- Centre body of a tiny see-through servo; holds motor, angle sensor and gear pins. Datum: centre of the base, x along, z up, mm.
- Seams: z 6.5 (20.2 x 8.5, corners R1) and z 14.6 (20.0 x 8.3). Cover pegs Ø1 x 2 at (8.85, -3), (-8.85, 3); Ø1 screws pass the other corners.
- Inside the covers: lower 7.1 wide; upper 18.6 x 6.9, corner posts R1.2 at -x, R0.95 at +x.
- Motor Ø6 x 12, x -6.15, top z 13.7, fitted with Ø2.3 pinion.
- Sensor 6.2 x 5.8 x 3, both +x corners cut 2 x 45°, x 5.7, top z 13.7; boss Ø2.6 x 1.2.
- Pins Ø0.8: x -2.7, foot z 14; x 1.4, foot z 13. Gears rest at z 15; sensor-axis gear at z 16. Ø6.6 wheel at x 1.4.
- Board top z 2.8, edges y ±3.35.
- Lead: three Ø0.8 cores abreast on the lower rim, +x end.
- Tooth load 21 N on the longer pin.
- 300,000 yearly.

Motor, sensor and both pins need true centre distances, so one deck carries them all, 1.2 mm thick, moulded in clear SAN. SAN is brittle, so nothing is forced in: the pin holes are 0.81 mm for 0.8 mm pins.

The motor's pocket narrows from 6.15 mm at the mouth to a 6.02 mm seat 2.5 mm long, where adhesive holds the can. A 2.7 mm hole lets the fitted pinion through. A collar above the sensor's boss rises to z 16 for the gear on that axis, and is open on one side because the 6.6 mm wheel sweeps through there.

Two legs run down to z 2.8 as a rest for the board. The deck stands 0.3 mm up into the upper cover, and two lips reach 0.4 mm into the lower one, which steps the seams against dust. The lead's notch has a rib that leaves 0.6 mm for 0.8 mm cores, so they are gripped. The outer walls and the sensor's pocket have 0.6 degrees of draft.

CAD program (FreeCAD, mm):

```python
"""Middle case."""

import math
import FreeCAD as App
import Part
from FreeCAD import Vector

LENGTH, WIDTH, CORNER = 20.2, 8.5, 1
WALL = 0.7
DRAFT = 0.6
LOWER_SEAM, UPPER_SEAM = 6.5, 14.6
DECK_UNDER, DECK = 13.7, 14.9
EDGE, BREAK = 0.2, 0.1
LEAD_IN, FINE_LEAD_IN = 0.3, 0.15  # on seats; on the pin and peg holes
RIM_PLAY = 0.1  # a side; the pegs locate the covers
SIDE_WALL, END_WALL, CRADLE_WALL = 1.2, 0.9, 0.8  # middle case
LIP_X, LIP_LENGTH, LIP_HEIGHT = 2, 10, 0.4
BOSS_D = 2
POST_INSET = 1.25
POST_X, POST_Y = LENGTH / 2 - POST_INSET, WIDTH / 2 - POST_INSET
SCREW_POSTS = [(-POST_X, -POST_Y), (POST_X, POST_Y)]
PEG_POSTS = [(POST_X, -POST_Y), (-POST_X, POST_Y)]
POSTS = SCREW_POSTS + PEG_POSTS
POST_R, SLIM_POST_R = 1.2, 0.95  # slim beside the gear on the sensor's axis
POST_HOLE, PEG_D, PEG_LENGTH = 1.05, 1, 2  # the pegs guide the top cover before it meets the pins
POST_WAIST = (LOWER_SEAM + UPPER_SEAM) / 2
MOTOR_X, PIN_A_X, PIN_B_X, OUTPUT_X = -6.15, -2.7, 1.4, 5.7
PIN_D = 0.8
PIN_A_Z = 14
PIN_B_Z = 13
SNUG = 0.01
SLIP = 0.02
RUN = 0.04
END_PLAY = 0.05
WHEEL_GAP = 0.15
SEAT_D, SEAT_Z = 1.7, 15  # the deck's thrust seats round the pins
THRUST_R, THRUST_ANGLE = 2.1, 240  # the deck's thrust collar under the output
WHEEL_2_FACE = 0.85
GEAR_2_Z = SEAT_Z + END_PLAY
GEAR_3_Z = GEAR_2_Z + WHEEL_2_FACE + WHEEL_GAP
MOTOR_D = 6
MOTOR_SEAT, MOTOR_MOUTH_D, PINION_HOLE = 2.5, 6.15, 2.7
POT_BOSS_D = 2.6
BOARD_T = 0.8
BOARD_Z = 2
BOARD_TOP = BOARD_Z + BOARD_T
LEG_X, LEG_Y, LEG_L, LEG_T = 1.8, 3.05, 1, 0.7
CORE_D = 0.8
GRIP_RIB, GRIP_BITE = 0.4, 0.2
NOTCH_W = 3 * CORE_D + END_PLAY
UP = Vector(0, 0, 1)


def lean(height, draft=DRAFT):
    return height * math.tan(math.radians(draft))


def case_outline(z, inset=0):
    x, y = LENGTH / 2 - CORNER, WIDTH / 2 - CORNER
    arcs = [
        Part.makeCircle(CORNER - inset, Vector(cx, cy, z), UP, start, start + 90)
        for cx, cy, start in ((x, y, 0), (-x, y, 90), (-x, -y, 180), (x, -y, 270))
    ]
    edges = []
    for arc, following in zip(arcs, arcs[1:] + arcs[:1]):
        edges += [arc, Part.makeLine(arc.Vertexes[-1].Point, following.Vertexes[0].Point)]
    return Part.Wire(edges)


def rectangle(x1, x2, width, z, inset=0):
    x1, x2, y = x1 + inset, x2 - inset, width / 2 - inset
    return Part.makePolygon([Vector(x1, -y, z), Vector(x2, -y, z), Vector(x2, y, z), Vector(x1, y, z), Vector(x1, -y, z)])


def seam_outward(shape, x, y):
    """Turn the seam of a round shape toward the near end of the case."""
    return shape.rotated(Vector(x, y, 0), UP, 180 if x < 0 else 0)


def rims(part, diameter, z):
    """The round edges of that diameter at that height."""
    return [
        e for e in part.Edges
        if isinstance(e.Curve, Part.Circle) and e.isClosed()
        and abs(2 * e.Curve.Radius - diameter) < 0.005 and abs(e.Curve.Center.z - z) < 0.005
    ]


spigot = lean(UPPER_SEAM - LOWER_SEAM) + WALL + RIM_PLAY
depth = DECK_UNDER - LOWER_SEAM

# Room for the potentiometer, whose flats lie between the side walls
room_end, room_width = LENGTH / 2 - END_WALL, WIDTH - 2 * SIDE_WALL
room = Part.makeLoft([
    rectangle(MOTOR_X, room_end, room_width, LOWER_SEAM),
    rectangle(MOTOR_X, room_end, room_width, DECK_UNDER, lean(depth)),
], True, True)
for (x, y), radius in [((MOTOR_X, 0), MOTOR_MOUTH_D / 2 + CRADLE_WALL), *[(post, POST_R) for post in POSTS]]:
    cone = Part.makeCone(radius, radius + lean(depth), depth, Vector(x, y, LOWER_SEAM))
    room = room.cut(seam_outward(cone, x, y))
room = room.makeFillet(EDGE, [e for e in room.Edges if e.BoundBox.ZLength > depth / 2])

case = Part.makeLoft([
    case_outline(LOWER_SEAM),
    case_outline(UPPER_SEAM, lean(UPPER_SEAM - LOWER_SEAM)),
], True, True)

# The deck stands up into the top cover, and two lips reach down into the tray
deck = Part.makeBox(LENGTH - 2 * spigot, WIDTH - 2 * spigot, DECK - UPPER_SEAM,
                    Vector(spigot - LENGTH / 2, spigot - WIDTH / 2, UPPER_SEAM))
for x, y in POSTS:
    radius = (POST_R if x < 0 else SLIM_POST_R) + RIM_PLAY
    post = Part.makeCylinder(radius, DECK - UPPER_SEAM, Vector(x, y, UPPER_SEAM))
    deck = deck.cut(seam_outward(post, x, y))
deck = deck.makeChamfer(BREAK, [e for e in deck.Edges if e.CenterOfMass.z > DECK - 0.005])
case = case.fuse(deck)

inner, outer = WIDTH / 2 - SIDE_WALL, WIDTH / 2 - WALL - RIM_PLAY
lip_end = LOWER_SEAM - LIP_HEIGHT
for side in (-1, 1):
    profile = [
        (inner, LOWER_SEAM), (inner, lip_end + BREAK), (inner + BREAK, lip_end),
        (outer - BREAK, lip_end), (outer, lip_end + BREAK), (outer, LOWER_SEAM), (inner, LOWER_SEAM),
    ]
    wire = Part.makePolygon([Vector(LIP_X - LIP_LENGTH / 2, side * y, z) for y, z in profile])
    case = case.fuse(Part.Face(wire).extrude(Vector(LIP_LENGTH, 0, 0)))
case = case.cut(room)

# Two ribs run on below the seam as legs, on which the board is laid
leg = Part.makeLoft([
    rectangle(-LEG_L / 2, LEG_L / 2, LEG_T, BOARD_TOP),
    rectangle(-LEG_L / 2, LEG_L / 2, LEG_T, DECK_UNDER, -lean(DECK_UNDER - BOARD_TOP)),
], True, True)
for y in (-LEG_Y, LEG_Y):
    case = case.fuse(leg.translated(Vector(LEG_X, y, 0)))

# The motor's pocket narrows to a seat in which the can is glued
mouth_at = Vector(MOTOR_X, 0, LOWER_SEAM)
case = case.cut(Part.makeCone(MOTOR_MOUTH_D / 2, (MOTOR_D + SLIP) / 2, DECK_UNDER - MOTOR_SEAT - LOWER_SEAM, mouth_at))
case = case.cut(Part.makeCone(MOTOR_MOUTH_D / 2 + BREAK, MOTOR_D / 2, 2 * LEAD_IN, mouth_at))
case = case.cut(Part.makeCylinder((MOTOR_D + SLIP) / 2, MOTOR_SEAT, Vector(MOTOR_X, 0, DECK_UNDER - MOTOR_SEAT)))
case = case.cut(Part.makeCylinder(PINION_HOLE / 2, DECK - DECK_UNDER, Vector(MOTOR_X, 0, DECK_UNDER)))

# The gear on the sensor's axis runs on this collar, which also takes a push on the servo's output; it is open toward the 6.6 wheel on the longer pin
collar = Part.makeCylinder(THRUST_R, GEAR_3_Z - END_PLAY - DECK, Vector(OUTPUT_X, 0, DECK), UP, THRUST_ANGLE)
case = case.fuse(collar.rotated(Vector(OUTPUT_X, 0, 0), UP, -THRUST_ANGLE / 2))
case = case.cut(Part.makeCylinder((POT_BOSS_D + SLIP) / 2, GEAR_3_Z - DECK_UNDER, Vector(OUTPUT_X, 0, DECK_UNDER)))
boss_height = DECK_UNDER - PIN_B_Z + WALL
case = case.fuse(Part.makeCylinder(BOSS_D / 2, boss_height, Vector(PIN_B_X, 0, DECK_UNDER - boss_height)))

# The pins are a push fit that strains nothing, captive between these blind holes and the cover's
for x, foot in ((PIN_A_X, PIN_A_Z), (PIN_B_X, PIN_B_Z)):
    case = case.fuse(Part.makeCylinder(SEAT_D / 2, SEAT_Z - DECK, Vector(x, 0, DECK)))
    case = case.cut(Part.makeCylinder((PIN_D + SNUG) / 2, SEAT_Z - foot, Vector(x, 0, foot)))

# The screw holes widen from the middle toward both seams; the covers' pegs have blind holes
waist, mouth = POST_HOLE / 2, POST_HOLE / 2 + lean(UPPER_SEAM - POST_WAIST)
for x, y in SCREW_POSTS:
    case = case.cut(Part.makeCone(waist, mouth, UPPER_SEAM - POST_WAIST, Vector(x, y, POST_WAIST)))
    case = case.cut(Part.makeCone(mouth, waist, POST_WAIST - LOWER_SEAM, Vector(x, y, LOWER_SEAM)))
peg_depth = PEG_LENGTH + EDGE
for seam, bottom in ((LOWER_SEAM, LOWER_SEAM), (UPPER_SEAM, UPPER_SEAM - peg_depth)):
    for x, y in PEG_POSTS:
        case = case.cut(Part.makeCylinder((PEG_D + RUN) / 2, peg_depth, Vector(x, y, bottom)))
    case = case.makeChamfer(FINE_LEAD_IN, rims(case, PEG_D + RUN, seam))
case = case.makeChamfer(FINE_LEAD_IN, rims(case, PIN_D + SNUG, SEAT_Z))
case = case.makeChamfer(LEAD_IN, rims(case, POT_BOSS_D + SLIP, DECK_UNDER) + rims(case, PINION_HOLE, DECK_UNDER))

# The lead's notch; its rib squeezes the cores by a quarter against the tray's rim
case = case.cut(Part.makeBox(3 * END_WALL, NOTCH_W, CORE_D,
                             Vector(LENGTH / 2 - 3 * END_WALL / 2, -NOTCH_W / 2, LOWER_SEAM)))
case = case.fuse(Part.makeBox(GRIP_RIB, NOTCH_W, GRIP_BITE,
                              Vector(LENGTH / 2 - END_WALL / 2 - GRIP_RIB / 2, -NOTCH_W / 2, LOWER_SEAM + CORE_D - GRIP_BITE)))

result = case.removeSplitter()
Part.show(result)
```
